This toothed sleeve passes up to 11 N m from a fixed ring gear to an output ring gear as an oval cam of four 90° arcs turns inside it at up to 5,000 rpm. A flexible bearing, 30 mm outside and 6 mm wide, springs it 0.3 mm outward at two lobes and 0.3 mm inward between them. The fixed gear has 102 teeth and the output gear 100; the sleeve must turn with the output gear. Both gears have a bore of 31.6 mm and roots at 32.6 mm. Each is toothed for 4.7 mm, with 0.4 mm between them, and thrust washers stand 10.2 mm apart. It runs in grease, for thousands of hours. Yearly need: 2,000.

Bending twice a turn for the whole life settles the wall. It is 0.345 mm thick under the teeth, so the lobes bend it to about 117 MPa before the notch effect of the roots. The steel is 42CrMo4 tube, hardened to 40 to 44 HRC before any cutting, so no later quench can warp so thin a ring. It is turned, ground inside and out, hobbed with carbide on a mandrel, then shot-peened to protect the roots.

Turning with the output gear fixes 100 teeth. At module 0.3 their pitch circle is 30 mm, the same as the bore, so a profile shift of 2.4 modules puts the teeth outside it. The outside is 31.8 mm: the teeth enter the gears by 0.4 mm at the lobes, with 0.1 mm left at the roots, and clear by 0.2 mm between lobes. The length of 9.8 mm spans both gears and leaves 0.2 mm to each washer.

The model, in CadQuery:

```python
"""Flexspline."""

import math
import cadquery as cq

LEAD_IN = 0.3  # chamfer on seats, pilots and edges
WAVE_OD = 30
MODULE, PRESSURE_ANGLE, SHIFT = 0.3, 20, 2.4
FLEX_TEETH = 100
FLEX_OD, FLEX_L, FLEX_BORE_EDGE = 31.8, 9.8, 0.1


def clock(radius, angle):
    return -radius * math.sin(math.radians(angle)), radius * math.cos(math.radians(angle))


# In the gear the flexible bearing springs it oval, 0.3 mm outward into mesh at the lobes and 0.3 mm inward between them; drawn round, as it is made
pitch, pressure = MODULE * FLEX_TEETH / 2, math.radians(PRESSURE_ANGLE)
root, past_tip = pitch + MODULE * (SHIFT - 1.25), FLEX_OD / 2 + 0.1
thickness = MODULE * (math.pi / 2 + 2 * SHIFT * math.tan(pressure))


def involute(r, side):
    roll = math.acos(pitch * math.cos(pressure) / r)
    half = thickness / 2 / pitch + math.tan(pressure) - pressure - math.tan(roll) + roll
    return clock(r, side * (180 / FLEX_TEETH - math.degrees(half)))


left, right = ([involute(r, side) for r in (root, (root + past_tip) / 2, past_tip)] for side in (1, -1))
gap = (
    cq.Workplane("XY")
    .moveTo(*left[0])
    .threePointArc(left[1], left[2])
    .lineTo(*right[2])
    .threePointArc(right[1], right[0])
    .close()
    .extrude(FLEX_L)
    .val()
)
gaps = (
    cq.Workplane("XY")
    .polarArray(0, 180 / FLEX_TEETH, 360, FLEX_TEETH)
    .eachpoint(lambda loc: gap.moved(loc))
)

sleeve = (
    cq.Workplane("XY")
    .circle(FLEX_OD / 2)
    .circle(WAVE_OD / 2)
    .extrude(FLEX_L)
    .edges(cq.selectors.RadiusNthSelector(-1))
    .chamfer(LEAD_IN)
    .edges(cq.selectors.RadiusNthSelector(0))
    .chamfer(FLEX_BORE_EDGE)
    .cut(gaps)
)

result = sleeve
```
